- Job: at each hold-down bolt of a transformer's core, keep the steel foot from touching the bolt, its spacer or its washer, so that the core's 120 Hz hum doesn't reach the cabinet.
- Heights are from the cabinet's deck, on the bolt's axis.
- The foot's sole lies from 10 to 15 mm, on a rubber pad. Its hole is 24 mm across, and the sole is flat out to 22 mm from the axis.
- A steel spacer 18 mm across stands from 0 to 20 mm. The bolt clamps a 30 mm washer onto it, so the spacer takes the bolt's tension.
- Load: when the unit hangs from its core, at most 39 kg of cabinet pulls on four of these, 39 x 9.81 / 4 = 96 N each.
- Surroundings: warm air, dust, dripping water, years of vibration.
- Quantity: 4,800 a year.

Steel must be kept from steel in two places: around the spacer and under the washer. One flanged bush covers both. It is pressed in chloroprene rubber, which stands warmth and ageing better than natural rubber. The two-plate mould parts under the flange.

- **Neck.** It is 24 mm across and 5 mm long, so it fills the hole through the sole's full thickness. The 17.5 mm bore is 0.5 mm under the spacer's size and grips it.
- **Flange.** It is 6 mm thick in a 5 mm space between sole and washer. The tight bolt therefore squeezes the rubber by 1 mm, shared with the pad below, and the foot can't rattle. At 36 mm across it reaches past the 30 mm washer and stays on the flat of the sole.
- **Lifting.** The washer presses on the sole over a ring from 24 to 30 mm, 254 mm². To the stress of the bolt's squeeze the load adds at most 96 / 254 = 0.4 MPa there, a light addition for rubber.
- **Edges.** A 1 mm round on the neck's end leads it into the hole. The flange's top rim has the same round.

The model, in build123d:

```python
"""Mount bush. Lies on a foot's sole with its neck in the hole, so that no metal carries the hum to the base.

z = 0 is the sole's upper face, 15 mm above the cabinet's deck; the neck points down.
"""

from build123d import *

FRAME_T = 5
BUSH_D, BUSH_T, BUSH_NECK, BUSH_R = 36, 6, 24, 1
SPACER_D = 18
RUBBER_BORE = SPACER_D - 0.5  # pad and bush grip the spacer
ON_FLOOR = (Align.CENTER, Align.CENTER, Align.MIN)
HANGING = (Align.CENTER, Align.CENTER, Align.MAX)

with BuildPart() as bush:
    Cylinder(BUSH_D / 2, BUSH_T, align=ON_FLOOR)
    Cylinder(BUSH_NECK / 2, FRAME_T, align=HANGING)
    rims = bush.edges().filter_by(GeomType.CIRCLE).sort_by(Axis.Z)
    fillet([rims[0], rims[-1]], BUSH_R)
    Hole(RUBBER_BORE / 2)

result = bush.part
```
